Design the corner piece of a folding drone's frame; 300 a year. Datum: above the fold pin, at the arm's axis, x outward, z up.

- Arm root: 33 mm wide, 35 over its bush flanges, from x -6.5 to 23, z ±19, its lower inner edge rounded to a radius of 7.5. Two rubber plugs in its sides, at x -0.5, z 4 and 37 mm over their ends, rub on this piece and brake the fold. It turns 90° down on a 6 mm pin at z -12.5. A wider collar follows at x 23.
- Decks: at z ±19, screwed on with M3. The lower one must be located exactly and may be cut out.
- Two side bars, 7 mm thick and 202 mm long: outer faces 220 mm from the frame's centre (x -280), facing 30° to either side of the arm. M3 screws 96 mm from each bar's middle, at z -14, 0, 14.
- Latch catch: 18 mm wide, on top; its jack screw pushes outward on this piece at z 12 with up to 500 N.
- Leads of 6 and 2 mm pass along the axis.

Rotor lift brings 38 N m, which closes the joint.

Lift turns the root inward about its low pin, so the piece is a fork with a solid wall behind the root. The wall can bear up to 31.5 mm above the pin, which makes 38 N m into 1.2 kN. I make it 13.5 mm thick, with a 14 mm bore for the leads and a shallow slot on top for the catch. Behind it the piece is hollow, which saves mass and leaves room for the jack screw.

The fork is 35.2 mm wide inside, 0.2 more than the flanges. Its cheeks are 2.9 mm thick. Each takes 600 N from the pin, or 34 MPa on the hole, which 6061 bears easily. They squeeze each rubber plug by 0.9 mm, and a 1 mm bevel inside their ends lets the plugs in.

Folded, the root's underside would meet the wall only 6.5 mm below the pin. A lug 5 mm deep under the wall extends that to 11.5 mm.

Two wings with 7 mm rebates take the side bars. Two reamed holes underneath take dowels that place the piece on the lower deck. It is milled from bar on four sides, then in soft jaws for the slanted rebates.

The model, in CadQuery:

```python
"""Hinge base. A corner of the frame: two rebates for the side members, and the fork in which the arm folds."""

import math
import cadquery as cq

TAP_DEPTH = {2.5: 7.5, 3: 8.5, 4: 11.5, 5: 15}
DOWEL_D = 3
DOWEL_DEPTH = 5
FRAME_H, APOTHEM = 38, 220
HALF = FRAME_H / 2
MEMBER_L = 202
MEMBER_T = 7
MEMBER_SCREW_S, MEMBER_SCREW_Z = 96, (-14, 0, 14)
FOLD_R = 280
PIN_Z = -12.5
PIN_D = 6
HEEL = HALF + PIN_Z  # from the pin to the root's two stop faces
FOLD_STOP, FOLD_STOP_R = (7, 24, 5), 3  # under the fork's wall: the folded root bears 11.5 from the pin
FORK_LEAD_IN = 1
ROOT_END = 23
FORK_W, FORK_GAP, FLARE_X, CHEEK_BEVELS = 41, 35.2, -8, (5, 2)
CHEEK_END = ROOT_END - 0.4  # clear of the collar
WING_S, WING_T = 89, 10
WALL_X, HOLLOW_W, HOLLOW_R, CABLE_BORE = -20, 28, 6.5, 14
BASE_SCREWS, BASE_DOWEL = [(-37, 18.2), (-18, 16.5)], (-27.5, 17.8)
CATCH_W = 18
CATCH_SEAT = 3.2
CATCH_SCREW = (-15.5, 5.5)
CATCH_TAP = 7.5
SIDES = (1, -1)


def sin(degrees):
    return math.sin(math.radians(degrees))


def cos(degrees):
    return math.cos(math.radians(degrees))


def holes(workplane, mouths, d, depth):
    """Round holes, from their mouths on the workplane along its normal."""
    return workplane.pushPoints(mouths).circle(d / 2).extrude(depth)


def dowel_holes(workplane, mouths):
    """Drilled, and reamed as deep as the dowel goes."""
    reamed = holes(workplane, mouths, DOWEL_D, DOWEL_DEPTH)
    return reamed.union(holes(workplane, mouths, DOWEL_D - 0.2, DOWEL_DEPTH + 0.7))


def block(x, y, z):
    """A box between two values on each axis."""
    size = (x[1] - x[0], y[1] - y[0], z[1] - z[0])
    return cq.Workplane("XY").box(*size, centered=False).translate((x[0], y[0], z[0]))


def on_member(s, out):
    """Seen from an arm: the point s along the next side member and out from the frame's middle."""
    return out * cos(30) + s * sin(30), out * sin(30) - s * cos(30)


def on_wing(s, out, side):
    x, y = on_member(s, out)
    return x - FOLD_R, side * y


seat, end = APOTHEM - MEMBER_T, MEMBER_L / 2 + 0.1
flank = [on_wing(WING_S, seat - WING_T, 1), on_wing(WING_S, seat, 1), on_wing(end, seat, 1), on_wing(end, APOTHEM, 1), (FLARE_X, FORK_W / 2), (CHEEK_END, FORK_W / 2)]

base = cq.Workplane("XY").polyline([(x, -y) for x, y in flank] + flank[::-1]).close().extrude(HALF, both=True)
base = base.faces(">X").edges("<Z").chamfer(CHEEK_BEVELS[0])
base = base.faces(">X").edges(">Z").chamfer(CHEEK_BEVELS[1])

hollow = block((WALL_X - 100, WALL_X), (-HOLLOW_W / 2, HOLLOW_W / 2), (-HALF, HALF)).edges("|Z").fillet(HOLLOW_R)
base = base.cut(hollow)
base = base.cut(block((-HEEL, ROOT_END), (-FORK_GAP / 2, FORK_GAP / 2), (-HALF, HALF)))

# the fork's lead-in
lead_in = (
    cq.Workplane("XY")
    .pushPoints([(CHEEK_END, side * FORK_GAP / 2) for side in SIDES])
    .polygon(4, 2 * FORK_LEAD_IN)
    .extrude(HALF, both=True)
)
base = base.cut(lead_in)

fold_stop = (
    block((-HEEL - FOLD_STOP[0], -HEEL), (-FOLD_STOP[1] / 2, FOLD_STOP[1] / 2), (-HALF - FOLD_STOP[2], -HALF))
    .faces("<X")
    .edges("|Z")
    .fillet(FOLD_STOP_R)
)
base = base.union(fold_stop)
base = base.cut(block((WALL_X - HOLLOW_R, -HEEL), (-CATCH_W / 2 - 0.1, CATCH_W / 2 + 0.1), (HALF - CATCH_SEAT, HALF)))

base = base.cut(cq.Workplane("YZ", origin=(-HEEL, 0, 0)).circle(CABLE_BORE / 2).extrude(WALL_X + HEEL - 1))
base = base.cut(cq.Workplane("XZ", origin=(0, 0, PIN_Z)).circle(PIN_D / 2).extrude(FORK_W / 2, both=True))

catch_seat = cq.Workplane("XY", origin=(0, 0, HALF - CATCH_SEAT))
base = base.cut(holes(catch_seat, [(CATCH_SCREW[0], side * CATCH_SCREW[1]) for side in SIDES], 3, -CATCH_TAP))
underside = cq.Workplane("XY", origin=(0, 0, -HALF))
base = base.cut(dowel_holes(underside, [(BASE_DOWEL[0], side * BASE_DOWEL[1]) for side in SIDES]))

for face in SIDES:
    cover = cq.Workplane("XY", origin=(0, 0, face * HALF))
    base = base.cut(holes(cover, [(x, side * y) for x, y in BASE_SCREWS for side in SIDES], 3, -face * TAP_DEPTH[3]))
    rebate = cq.Workplane(
        cq.Plane(
            origin=(*on_wing(MEMBER_SCREW_S, seat, face), 0),
            xDir=(0, 0, 1),
            normal=(-cos(30), -face * sin(30), 0),
        )
    )
    base = base.cut(holes(rebate, [(z, 0) for z in MEMBER_SCREW_Z], 3, TAP_DEPTH[3]))

result = base
```
